A belt conveyor lies across a machine base on two level crossbars. Design the crossbar.

- It fills a gap of 500 mm between two upright faces. Measure from the front face.
- Both faces belong to 40 mm slotted profile with an 8.2 mm slot and 4 mm lips. A 7 mm tool hole passes through each neighbour on the bar's axis.
- The conveyor's feet stand 20 mm above that axis, held by M5 screws 91 and 489 mm from the front face. They must be free to shift along the bar at assembly, as must a corner bracket under one bar.
- The two feet together press down with up to 500 N.
- Indoor use, dry. 120 a year.

The feet and the bracket have to slide, so the bar is 40 x 40 mm slotted 6063 profile, sawn to 500 mm and anodised. Its top then lies 20 mm above the axis without packing.

With 250 N on each foot, the front end carries 210 N. Bending peaks at 210 x 91 = 19 N·m. The section modulus is about 4.6 cm³, so the stress is near 4 MPa.

Each end of the core is tapped M8, 20 mm deep. An M8 x 20 button screw is started there, its head slides behind the neighbour's lips, and a key through the 7 mm hole tightens it. With 4 mm of lip, 16 mm of thread engages. Both ends are alike, so the bar can't be fitted the wrong way round.

CAD program (CadQuery, mm):

```python
"""Conveyor bearer, drawn along z: its front end is on z = 0, and y points up in the machine."""

import cadquery as cq

PITCH = 1.25

# P40 profile
size, slot, lip, room, depth, wall, corner, thread = 40, 8.2, 4, 10.5, 13, 1.6, 3, 8
WEB = 1.4  # the slots' flanks stand back from the diagonals by this
END_SCREW = 20  # length
DEPTH = 840
POST = size
POST_Y = (DEPTH - POST) / 2
INNER_Y = POST_Y - POST / 2
SIDE_FROM = POST - INNER_Y  # the front face that the bar meets, from the middle of the base
MID_POST_Y = 180
BEARER_L = MID_POST_Y - POST / 2 - SIDE_FROM

half, mouth, floor = size / 2, slot / 2, size / 2 - depth
flank = [
    (mouth, half),
    (mouth, half - lip),
    (room, half - lip),
    (room, room + WEB),
    (floor - WEB, floor),
]
inner, outer = room + wall, half - wall
tap_drill = round(thread - PITCH + 0.01, 1)

bar = cq.Workplane("XY").rect(size, size).extrude(BEARER_L).edges("|Z").fillet(corner)

groove = (
    cq.Workplane("XY")
    .polyline(flank[::-1] + [(-u, v) for u, v in flank])
    .close()
    .extrude(BEARER_L)
)
for turn in (0, 90, 180, 270):
    bar = bar.cut(groove.rotate((0, 0, 0), (0, 0, 1), turn))

# core and corner chambers
bar = bar.cut(cq.Workplane("XY").circle(tap_drill / 2).extrude(BEARER_L))
bar = bar.cut(
    cq.Workplane("XY")
    .rarray(inner + outer, inner + outer, 2, 2)
    .rect(outer - inner, outer - inner)
    .extrude(BEARER_L)
)

# threads in the core at both ends
bar = bar.cut(cq.Workplane("XY").circle(thread / 2).extrude(END_SCREW))
bar = bar.cut(
    cq.Workplane("XY").workplane(offset=BEARER_L).circle(thread / 2).extrude(-END_SCREW)
)

result = bar
```
